- Two jobs in an air cylinder: it holds the piston on its rod, and it plugs a seal in the rear cover, so that trapped air slows the last 19 mm or so of the inward stroke.
- Datum: the piston's rear face.
- Rod: an 8.97 mm seat stands out 1.8 mm, then tapers; an M8 x 1 thread runs from 5 to 17.5 mm. The nut goes on with locking compound in thread and pilot.
- Seal: made for a 16 mm plug, free lip 15.4 mm, lying at 3.1 mm when the piston is on its stop.
- Cover: a blind pocket, 18 mm wide, with its floor at 32 mm.
- Loads: 4.4 kN clamping from 7 N m; 691 N of pull; blows of about 6.5 kN (estimated) at the outer stop.
- Needed: 20,000 a year.

The seal wants a smooth round plug, so there can be no spanner flats outside. The drive is a hexagon socket in the free end, 8.1 mm across and 4.5 mm deep, for an 8 mm key.

Length follows from the cushion. At 23.5 mm, with an entry cone from 14 to 16 mm over 2.5 mm, the nut meets the lip 18.7 mm before the stop and stays 8.5 mm off the pocket's floor.

A thread alone would let the plug sit off centre and wear one side of the seal. The first 5.5 mm are therefore bored to 9 mm and centre on the rod's seat. The M8 x 1 thread follows, with about 11 mm of full engagement for the clamping force and the blows. The blows exceed the clamping force and could work a dry nut loose, so locking compound in thread and pilot keeps it from turning. The rod ends 1.5 mm before the socket, clear of the key.

C360 brass cuts cleanly and doesn't rust. Outside, pilot, thread and clamping face are turned in one chucking, so they share an axis; the socket is broached afterwards.

CAD program (CadQuery, mm):

```python
"""Cushion nut. The rear cushion ring: piloted on the rod, it is also the nut that clamps the piston."""

import math

import cadquery as cq

EDGE = 0.3  # broken edges
STEM_D = 9  # the rod's seat for cushion ring, piston and cushion nut
RING_D, RING_L, RING_ENTRY_D, RING_ENTRY_L = 16, 23.5, 14, 2.5  # outside of both cushion ring and cushion nut
CUSHION_NUT_PILOT = 5.5
CUSHION_NUT_KEY, CUSHION_NUT_KEY_DEPTH = 8.1, 4.5  # for an ISO 2936 key of 8, tightened to 7 N m
STEM_M = 8
THREAD_LEAD = 1

section = [
    (STEM_D / 2 + EDGE, 0), (RING_D / 2, 0), (RING_D / 2, RING_L - RING_ENTRY_L), (RING_ENTRY_D / 2, RING_L),
    (CUSHION_NUT_KEY / 2 + THREAD_LEAD, RING_L), (STEM_M / 2, RING_L - THREAD_LEAD),
    (STEM_M / 2, CUSHION_NUT_PILOT), (STEM_D / 2, CUSHION_NUT_PILOT), (STEM_D / 2, EDGE)]
nut = cq.Workplane("XZ").polyline(section).close().revolve(360, (0, 0, 0), (0, 1, 0))
key = (
    cq.Workplane("XY")
    .workplane(offset=RING_L)
    .polygon(6, CUSHION_NUT_KEY / math.cos(math.pi / 6))
    .extrude(-CUSHION_NUT_KEY_DEPTH)
)

result = nut.cut(key)
```
